On the underside of a steel fuel cell plate, air fills a central field. Six ports need sealing, and the rim must be insulated from the next plate (1 V). Depths run down from the flat steel face; plan sizes run from the plate's centre and repeat at a half turn.
- Plate: 120 x 64 mm, with a 3.2 mm hole at (56.7, 10.9).
- Field: x ±36.6, y ±26.8, end wall y -7.4 to 12.6, flanks 30° off y. Air slots reach 0.2 mm beyond the flanks.
- Ports, 3.6 mm from the field and each other, to x = 50.8: y 13.9 to 26.8, -4.8 to 10.3, -26.8 to -8.4.
- Eight tunnels an end cross the port-to-field webs, 0.5 mm proud.
- Outer ribs' feet: y = ±25.8. Diffusion layer: 42 x 53 mm. Air must not bypass them.
- Clamped film: depth 1.10, backed by a bead with a 1.7 mm flat, centred 1.8 mm from port edges.
- 3 bar, 80 °C; 200,000 yearly.

Two jobs share one piece of silicone, injected onto the primed plate: a layer that insulates and a bead that seals.

The layer is 1 mm thick, so it buries the 0.5 mm tunnels and gives the bead a level base across them. It stops 0.4 mm short of the outline, the ports and the pin holes, where the mould closes on bare steel.

The bead adds 0.4 mm and is 2.2 mm wide, centred on the bead opposite. Chamfers of 0.15 mm leave a 1.9 mm flat, a little wider than its partner's, to absorb misalignment. Clamped from 1.4 to 1.10 mm, the rubber is squeezed by 21%. Over a tunnel only 0.9 mm remains, so the squeeze there is 33%.

Round the field the opening is 0.7 mm larger than the field itself, which keeps the air slots clear. Along the two long sides the layer comes in to y = ±26.6 instead. That is 0.8 mm from the outer ribs' feet and 0.1 mm from the diffusion layer, and leaves air little room to slip past.

CAD program (CadQuery, mm):

```python
"""Cathode seal. The origin is at the plate's centre, 0.35 mm above the flat steel face that carries the seal; depths run toward -Z."""

from math import cos, radians, tan
import cadquery as cq

SHEET = 0.35
TAB_X, END_X, SIDE_Y = 60, 56.6, 32
CORNER_X, CORNER_Y, TAB_Y, STEP_Y, OUTLINE_R = 53.6, 29.1, 26.6, 2.5, 2.5
HOLE_D, HOLE_AT = 3.2, (56.7, 10.9)  # clear of the stack's insulating pins, which have the size of ISO 8734 3 m6
FIELD_X, FIELD_Y, PORT_X, WEB, PORT_R = 36.6, 26.8, 50.8, 3.6, 2.4
NOSE_Y, NOSE_W, SLANT = 2.6, 20, 30  # the field's end wall, and the angle of its two flanks
COOLANT_Y0, COOLANT_Y1 = -4.8, 10.3
FUEL, AIR = 1, -1  # the side of the coolant port on which each gas port lies
WALL = 0.3
DRAFT = 30
BEND_R = WALL
TUNNEL_W, TUNNEL_L = 1.4, 6.5
COOLANT_TUNNELS, COOLANT_PITCH, COOLANT_X = 3, 3.6, 35.4
GAS_TUNNELS, GAS_PITCH, FEED_Y = {FUEL: 2, AIR: 3}, 6, {FUEL: 19, AIR: -16.4}
SLOT_IN = 0.2
PLENUM_H = 0.5
LEDGE = 0.7
LAYER, SHUT_OFF = 1, 0.4  # the layer ends short of every cut edge, where the mould closes on the foil
LOWER_BEAD_H, LOWER_CHAMFER = 0.4, 0.15  # in line with the bead opposite, beyond the film
AIR_WALL_Y = 26.6  # the layer comes close to the outer ribs, so that no air slips past them


def turned(points):
    return [(-x, -y) for x, y in points]


def both_ends(points):
    return points + turned(points)


def flank(side, y, out=0):
    """The point at y on a slanted flank of the field, or on the line that runs `out` beyond it."""
    along = side * (y - NOSE_Y) - NOSE_W / 2
    return FIELD_X - along * tan(radians(SLANT)) + out / cos(radians(SLANT)), y


def feeds(at, angle, count, pitch, back=0):
    """The inner ends of a row of tunnels at both ends of the plate, each with x pointing at its port."""
    row = cq.Location(cq.Vector(*at, 0), cq.Vector(0, 0, 1), angle)
    return [
        cq.Location(cq.Vector(0, 0, 0), cq.Vector(0, 0, 1), end)
        * row
        * cq.Location(cq.Vector(-back, (i - (count - 1) / 2) * pitch, 0))
        for end in (0, 180)
        for i in range(count)
    ]


def gas_feeds(side):
    return feeds(flank(side, FEED_Y[side]), side * SLANT, GAS_TUNNELS[side], GAS_PITCH, SLOT_IN)


def gas_port(side, y):
    return [flank(side, y, WEB), (PORT_X, y), (PORT_X, side * FIELD_Y), flank(side, side * FIELD_Y, WEB)][::side]


OUTLINE = both_ends([(CORNER_X, -SIDE_Y), (END_X, -CORNER_Y), (END_X, -STEP_Y), (TAB_X, STEP_Y), (TAB_X, TAB_Y), (CORNER_X, SIDE_Y)])
FIELD = both_ends([flank(AIR, -FIELD_Y), (FIELD_X, NOSE_Y - NOSE_W / 2), (FIELD_X, NOSE_Y + NOSE_W / 2), flank(FUEL, FIELD_Y)])
COOLANT_PORT = [(FIELD_X + WEB, COOLANT_Y0), (PORT_X, COOLANT_Y0), (PORT_X, COOLANT_Y1), (FIELD_X + WEB, COOLANT_Y1)]
PORTS = [gas_port(FUEL, COOLANT_Y1 + WEB), COOLANT_PORT, gas_port(AIR, COOLANT_Y0 - WEB)]
PORTS += [turned(port) for port in PORTS]
HOLES = both_ends([HOLE_AT])
FEEDS = {"hydrogen": gas_feeds(FUEL), "air": gas_feeds(AIR),
         "water": feeds((COOLANT_X, NOSE_Y), 0, COOLANT_TUNNELS, COOLANT_PITCH)}


def rounded(points, top, depth, grow, radius=PORT_R):
    """A block down from `top`, on a polygon with round corners, grown all round."""
    edge = (
        cq.Workplane("XY").polyline(points).close().extrude(-1)
        .edges("|Z").fillet(radius)
        .faces(">Z").wires().val()
    )
    return cq.Workplane("XY", obj=edge).toPending().offset2D(grow).extrude(-depth).translate((0, 0, top))


def track():
    """The seal track: one network round the field and every port."""
    reach, top = WEB - LEDGE, -SHEET - LAYER
    body = (
        cq.Workplane("XY", origin=(0, 0, top))
        .rect(2 * (PORT_X + reach), 2 * (FIELD_Y + reach))
        .extrude(-LOWER_BEAD_H)
        .edges("|Z").fillet(PORT_R + reach)
    )
    for window in [FIELD, *PORTS]:
        body = body.cut(rounded(window, top, LOWER_BEAD_H, LEDGE))
    return body.faces("<Z").edges().chamfer(LOWER_CHAMFER)


def rim():
    """The layer, with six ports, two locating holes and the window of the field."""
    body = rounded(OUTLINE, -SHEET, LAYER, -SHUT_OFF, OUTLINE_R)
    for port in PORTS:
        body = body.cut(rounded(port, -SHEET, LAYER, SHUT_OFF))
    holes = (
        cq.Workplane("XY", origin=(0, 0, -SHEET))
        .pushPoints(HOLES).circle(HOLE_D / 2 + SHUT_OFF).extrude(-LAYER)
    )
    limit = cq.Workplane("XY", origin=(0, 0, -SHEET)).rect(2 * PORT_X, 2 * AIR_WALL_Y).extrude(-LAYER)
    window = rounded(FIELD, -SHEET, LAYER, LEDGE).intersect(limit)
    return body.cut(holes).cut(window)


def tunnel_form():
    """The outside of one tunnel and of the foil beside it, with x along the tunnel."""
    crest, foot = TUNNEL_W / 2, TUNNEL_W / 2 + PLENUM_H * tan(radians(DRAFT))
    side = 2 * TUNNEL_W
    return (
        cq.Workplane("YZ")
        .polyline([
            (-crest, -SHEET - PLENUM_H), (crest, -SHEET - PLENUM_H),
            (foot, -SHEET), (side, -SHEET), (side, 0),
            (-side, 0), (-side, -SHEET), (-foot, -SHEET),
        ])
        .close()
        .extrude(TUNNEL_L)
        .faces("<Z").edges("|X").fillet(BEND_R + WALL)
        .edges("|X")
        .edges(cq.selectors.BoxSelector((0, -TUNNEL_W, -SHEET - 0.01), (TUNNEL_L, TUNNEL_W, -SHEET + 0.01)))
        .fillet(BEND_R)
    )


seal = track()  # bead
seal = seal.union(rim())  # layer that insulates the rim
tunnel = tunnel_form().val()
for row in FEEDS.values():
    for place in row:
        seal = seal.cut(cq.Workplane(obj=tunnel.moved(place)))  # the rubber closes round the tunnels

result = seal
```
